Background: the closed end of a 28 mm square stepper carries the screw's thrust and lets the wiring out. Distances are from the stator's rear face, outwards.
- Stator bore 16.2 mm; the bearing must be closely concentric with it, as the air gap is 0.07 mm.
- Bearing: 13 mm across, 4 mm wide, outer face at 4.75 mm. It brings up to 63 N; only its outer ring may be touched.
- Windings and insulator: up to 3.8 mm high, between octagons 17.9 and 24.9 mm across flats.
- Board: from 2.6 to 3.4 mm, its bore 16.5 mm, its rim an octagon 25 mm across flats, 18.2 mm wide where it leaves at the bottom. On it a socket, 16 mm wide, reaches 5.4 mm, give or take 0.17 mm. The cap must never rest on it.
- Four M2.5 x 22 mm pan-head screws on a 23 mm square must reach 17.8 mm forward of the stator's rear face. Heads are 4.5 mm across and 1.7 mm high, and may not stand out.
- 1,500 a year.

Thrust ends here, so the bearing stands on a solid floor 1.75 mm thick. A relief 10 mm across and 0.5 mm deep keeps its inner ring and shields free. A 6 mm hole goes through the floor.

The cap is milled from square 6061 bar. A 16.18 mm spigot, 0.6 mm long, centres it in the stator's bore.

The octagonal coil room is 25.4 mm across flats and 5.5 mm deep. At the bottom, one gap 18.6 mm wide lets out the board and another of 16.4 mm the socket. The socket reaches 5.4 mm, which would leave only 0.1 mm. A further recess of 0.2 mm makes that 0.3 mm, more than the 0.17 mm of scatter, so the cap seats on the stator. The wall there is still 0.8 mm thick.

At 6.5 mm long, the cap has open corner pockets 2.3 mm deep. They put the screw heads' seats at 4.2 mm, which gives the reach asked, and sink the heads by 0.6 mm.

The model, in build123d:

```python
"""Rear cap."""

from build123d import *

LEAD_IN = 0.3
M2_5 = (2.5, 0.45, 2.7, 4.5, 2.5, 2)
BEARING_D = 13
BEARING_W = 4
BEARING_SHOULDER_D = 10  # bears on the outer ring only
MOTOR_W = 28
CAP_R = 2.5
MOTOR_HOLES = 23
FRONT_CAP_L, REAR_CAP_L = 8.5, 6.5
SHEET_T, STATOR_SHEETS = 0.5, 30
STACK_L = SHEET_T * STATOR_SHEETS
MOTOR_L = FRONT_CAP_L + STACK_L + REAR_CAP_L
REAR_EDGE_R, REAR_HOLE_D = 1, 6
CORNER_POCKET_R, CORNER_POCKET_H = 2.5, 2.3
CORNER_POCKET_EDGE = 0.3
CAP_ROOM, CAP_ROOM_R, CAP_ROOM_H = 12.7, 2, 5.5  # octagon round the coils
SPIGOT_D, SPIGOT_H = 16.18, 0.6  # centres the cap in the stator's bore
BOARD_GAP_W, BOARD_GAP_H, SOCKET_GAP_W = 18.6, 3.6, 16.4
SOCKET_RECESS_H, SOCKET_RECESS_Y, SOCKET_RECESS_R = 0.2, 8.2, 1.5  # keeps the rear cap's floor off the socket, so that the cap seats on the stack
POLES = 8
ROTOR_SHEETS = 11
MAGNET_T = 1.5
SPACER_L = 2
ROTOR_L = 2 * ROTOR_SHEETS * SHEET_T + MAGNET_T
ROTOR_Y = -FRONT_CAP_L - STACK_L / 2
FRONT_BEARING_Y = ROTOR_Y + ROTOR_L / 2 + SPACER_L + BEARING_W
REAR_BEARING_Y = 2 * ROTOR_Y - FRONT_BEARING_Y
REAR_FLOOR, REAR_RELIEF_H = MOTOR_L + REAR_BEARING_Y, 0.5
BOTTOM = (Align.CENTER, Align.CENTER, Align.MIN)


def pattern(x, y):
    return [(i * x, j * y) for i, j in ((1, 1), (-1, 1), (-1, -1), (1, -1))]


MOTOR_CORNERS = pattern(MOTOR_HOLES / 2, MOTOR_HOLES / 2)


def rims(part, diameter, z):
    """The round edges of that diameter at that height."""
    return [e for e in part.edges().filter_by(GeomType.CIRCLE) if abs(2 * e.radius - diameter) < 1e-3 and abs(e.arc_center.Z - z) < 1e-3 and abs(e.normal().Z) > 0.99]


def cap_blank(length, bearing_floor):
    """The cap before its holes, corner pockets and gaps: z = 0 is the outer face; coil room, spigot and bearing pocket face the stator."""
    with BuildPart() as cap:
        with BuildSketch():
            RectangleRounded(MOTOR_W, MOTOR_W, CAP_R)
        extrude(amount=length)
        with BuildSketch(Plane.XY.offset(length)) as room:
            RegularPolygon(CAP_ROOM, POLES, major_radius=False, rotation=180 / POLES)
            fillet(room.vertices(), CAP_ROOM_R)
        extrude(amount=-CAP_ROOM_H, mode=Mode.SUBTRACT)
        chamfer(cap.faces().sort_by(Axis.Z)[-1].inner_wires()[0].edges(), LEAD_IN)
        Cylinder(SPIGOT_D / 2, length + SPIGOT_H, align=BOTTOM)
        with Locations((0, 0, bearing_floor)):
            Cylinder(BEARING_D / 2, length + SPIGOT_H, align=BOTTOM, mode=Mode.SUBTRACT)
        chamfer(rims(cap, BEARING_D, length + SPIGOT_H) + rims(cap, SPIGOT_D, length + SPIGOT_H), LEAD_IN)
    return cap.part


blank = cap_blank(REAR_CAP_L, REAR_FLOOR)
with BuildPart() as cap:
    add(blank)
    fillet(cap.edges().group_by(Axis.Z)[0], REAR_EDGE_R)
    with Locations((0, 0, REAR_FLOOR)):
        CounterBoreHole(REAR_HOLE_D / 2, BEARING_SHOULDER_D / 2, REAR_RELIEF_H, REAR_FLOOR)
    with Locations(MOTOR_CORNERS):
        Hole(M2_5[2] / 2)
    with BuildSketch():  # open pockets for the tie screws' heads
        size = 4 * CORNER_POCKET_R
        centre = MOTOR_HOLES / 2 - CORNER_POCKET_R + size / 2
        with Locations(pattern(centre, centre)):
            RectangleRounded(size, size, CORNER_POCKET_R)
    extrude(amount=CORNER_POCKET_H, mode=Mode.SUBTRACT)
    for corner in pattern(centre, centre):  # their eased rims
        for z, wider in ((0, CORNER_POCKET_EDGE), (2 * CORNER_POCKET_EDGE, -CORNER_POCKET_EDGE)):
            with BuildSketch(Plane.XY.offset(z)), Locations(corner):
                RectangleRounded(size + 2 * wider, size + 2 * wider, CORNER_POCKET_R + wider)
        loft(mode=Mode.SUBTRACT)
    for width, depth in ((BOARD_GAP_W, BOARD_GAP_H), (SOCKET_GAP_W, CAP_ROOM_H)):  # way out for board and socket
        with BuildSketch(Plane.XY.offset(REAR_CAP_L)):
            with Locations((0, -SPIGOT_D / 2 - 0.2)):
                Rectangle(width, MOTOR_W / 2, align=(Align.CENTER, Align.MAX))
        extrude(amount=-depth, mode=Mode.SUBTRACT)
    with BuildSketch(Plane.XY.offset(REAR_CAP_L - CAP_ROOM_H)):  # recess over the socket
        with Locations((0, -SOCKET_RECESS_Y)):
            RectangleRounded(SOCKET_GAP_W, MOTOR_W / 2, SOCKET_RECESS_R, align=(Align.CENTER, Align.MAX))
    extrude(amount=-SOCKET_RECESS_H, mode=Mode.SUBTRACT)

result = cap.part
```
